We need the lid over the battery bay of a small unmanned aircraft's pod. Measure aft from the pod's nose and up from the level part of the hull's rim.

The rim is level from 299 mm aft. Ahead of that it falls: -10 at 169, -31 at 71, -54 at 14. The pod's half width is 39 at 14, 78 at 71, 105 at 169, 113 at 299 and 117 from 489 on. The lid must follow it flush.

The wing crosses behind. Its leading edge lies at 628, 14 up; its top face is 40.6 up at 681. The lid should run onto the wing's nose without touching it.

Cross frames, bonded inside at about 75, 303 and 613, hold it down. Air suction is up to 70 N, spread out. Outdoors, -25 to +45 °C; 60 a year, and the shape may change.

A large, light shell with a shape that may change calls for formed sheet rather than a hard mould. ASA stands sunlight. The sheet is drawn into a hollow tool, so the outer face that must match the hull is the true one.

The wall is 1.5 mm. A flat top with 45° chamfers stiffens it between the frames, and the short sides lean 1.5° so that it leaves the tool.

The top stands 44.5 mm over the rim. Its inner face is then 43 up, which clears the wing's top face by 2.4 mm at the rear edge. That edge reaches 681 aft only across the middle 148 mm. Towards the sides it steps forward to 626, because the chamfers drop there and would run into the wing's nose.

The lower edge is routed along the hull's rim with a gap of 0.2 mm. There are no holes, so all the holding is left to the frames inside.

CAD program (CadQuery, mm):

```python
"""Hatch, drawn where it sits on the aircraft: x runs to the left, y aft and z up.

The pod's nose lies at y = -769, and the level part of the hull's rim at z = 536.5."""

from math import hypot, radians, sqrt, tan
import cadquery as cq

BELLY, POD_TOP, POD_HALF, SHOULDER, CHINE = 356, 581, 117, 41, 38
POD_ROWS = [(-772, 19, 401, 484, 9, 11), (-755, 39, 385, 506, 20, 20), (-737, 55, 374, 522, 27, 27), (-698, 78, 362, 543, 34, 33),
            (-650, 95, BELLY, 559, 37, 37), (-600, 105, BELLY, 568, 38, CHINE), (-540, 110, BELLY, 575, 38, CHINE),
            (-470, 113, BELLY, 579, 39, CHINE), (-370, 116, BELLY, POD_TOP, SHOULDER, CHINE), (-280, POD_HALF, BELLY, POD_TOP, SHOULDER, CHINE)]
NOSE, NOSE_Z, HULL_END = -769, 470, 236
POD_WALL = 1.5
POD_DRAFT = 1.5  # the upright sides lean
HATCH_LIP, HATCH_GAP, HATCH_END, RIM_FLAT = 3.5, 0.2, -88, -470  # the hatch parts just under the shoulder
HULL_RIM = POD_TOP - SHOULDER - HATCH_LIP
WING_LE = -141


def both_sides(half):
    """A symmetric outline from its +x half."""
    return [*half, *((-x, y) for x, y in reversed(half))]


def pod_row(y):
    """The pod's sizes at y, on curves that pass through the rows and never overshoot them."""
    rows = POD_ROWS
    if y >= rows[-1][0]:
        return rows[-1][1:]
    rates = [[(v - u) / (b[0] - a[0]) for u, v in zip(a, b)] for a, b in zip(rows, rows[1:])]
    slopes = [[1.2 * r for r in rates[0]], *([2 * p * q / (p + q) if p * q > 0 else 0 for p, q in zip(a, b)] for a, b in zip(rates, rates[1:])), [0] * 6]
    k = max([0, *(i for i, row in enumerate(rows) if row[0] <= y)])
    h = rows[k + 1][0] - rows[k][0]
    t = (y - rows[k][0]) / h
    return [(1 + 2 * t) * (1 - t) ** 2 * a + t * (1 - t) ** 2 * h * p + t * t * (3 - 2 * t) * b + t * t * (t - 1) * h * q
            for a, b, p, q in zip(rows[k], rows[k + 1], slopes[k], slopes[k + 1])][1:]


def pod_half(y, inset, hatch, limit):
    """Corners of the +x half of the hull's or hatch's section, inset from the skin, with the side carried on to the height limit."""
    lean = tan(radians(POD_DRAFT))
    way = 1 if hatch else -1

    def facets(s):  # flat, chamfer and side, each as its distance along an outward normal
        half, belly, top, upper, lower = pod_row(s)
        shoulder = top - upper
        chine = half - (shoulder - belly - lower) * lean
        return (top, half + shoulder, half + lean * shoulder) if hatch else (-belly, chine - belly - lower, half - lean * shoulder)

    flat, bevel, side = (d - inset * hypot(norm, b - a) for d, a, b, norm in zip(facets(y), facets(y - 0.5), facets(y + 0.5), (1, sqrt(2), 1)))
    corner = (bevel - side) / (1 - lean)
    return [(bevel - flat, way * flat), (bevel - corner, way * corner), (side - lean * way * limit, limit)]


def pod_body(inset, hatch, limit, end):
    """The solid that the hull (or hatch) is laid round, from the nose to y = end."""
    first, last, count = POD_ROWS[0][0], POD_ROWS[-1][0], 40
    stations = [first + (last - first) * (k / count) ** 1.7 for k in range(count + 1)]
    sections = [both_sides(pod_half(y, inset, hatch, limit)) for y in stations]
    wires = [cq.Wire.makePolygon([cq.Vector(x, y, z) for x, z in section], close=True) for y, section in zip(stations, sections)]
    lean = tan(radians(POD_DRAFT)) * (-1 if hatch else 1)
    straight = cq.Workplane("XZ", origin=(0, last, 0)).polyline(sections[-1]).close().extrude(last - end)
    behind_nose = (
        cq.Workplane(cq.Plane(origin=(0, NOSE + inset, NOSE_Z), xDir=(1, 0, 0), normal=(0, 1, lean)))
        .rect(400, 400)
        .extrude(800)
    )
    return cq.Workplane(obj=cq.Solid.makeLoft(wires)).union(straight).intersect(behind_nose)


def rim_points():
    """Points, in y and z, on the line where hatch and hull part at the nose."""
    stations = (-776, -755, -737, -698, -650, -600, -540, RIM_FLAT)
    return [(y, pod_row(y)[2] - pod_row(y)[3] - HATCH_LIP) for y in stations]


def over_rim():
    """All that lies above the hull's rim, drawn in side view."""
    points = rim_points()
    return (
        cq.Workplane("YZ", origin=(-POD_HALF - 10, 0, HATCH_GAP))
        .spline(points, tangents=[cq.Vector(1, 0.55, 0), cq.Vector(1, 0, 0)])
        .lineTo(HULL_END + 20, HULL_RIM)
        .lineTo(HULL_END + 20, POD_TOP + 20)
        .lineTo(points[0][0], POD_TOP + 20)
        .close()
        .extrude(2 * POD_HALF + 20)
    )


def hatch_tail():
    """Plan of the hatch's rear edge, where it runs up over the wing's nose: +x half, from outside in."""
    return [(POD_HALF + 8, WING_LE - 2), (101, WING_LE - 2), (92, -133), (83, -114), (74, HATCH_END)]


def behind_hatch():
    edge = both_sides(hatch_tail())
    return (
        cq.Workplane("XY", origin=(0, 0, NOSE_Z))
        .polyline([*edge, (edge[-1][0], HATCH_END + 30), (edge[0][0], HATCH_END + 30)])
        .close()
        .extrude(POD_TOP - NOSE_Z + 5)
        .edges("|Z")
        .filter(lambda e: abs(e.Center().x) < POD_HALF)
        .fillet(5)
    )


hatch = (
    pod_body(0, True, NOSE_Z - 12, HATCH_END + 10)
    .cut(pod_body(POD_WALL, True, NOSE_Z - 16, HATCH_END + 15))
    .intersect(over_rim())
    .cut(behind_hatch())
)

result = hatch
```
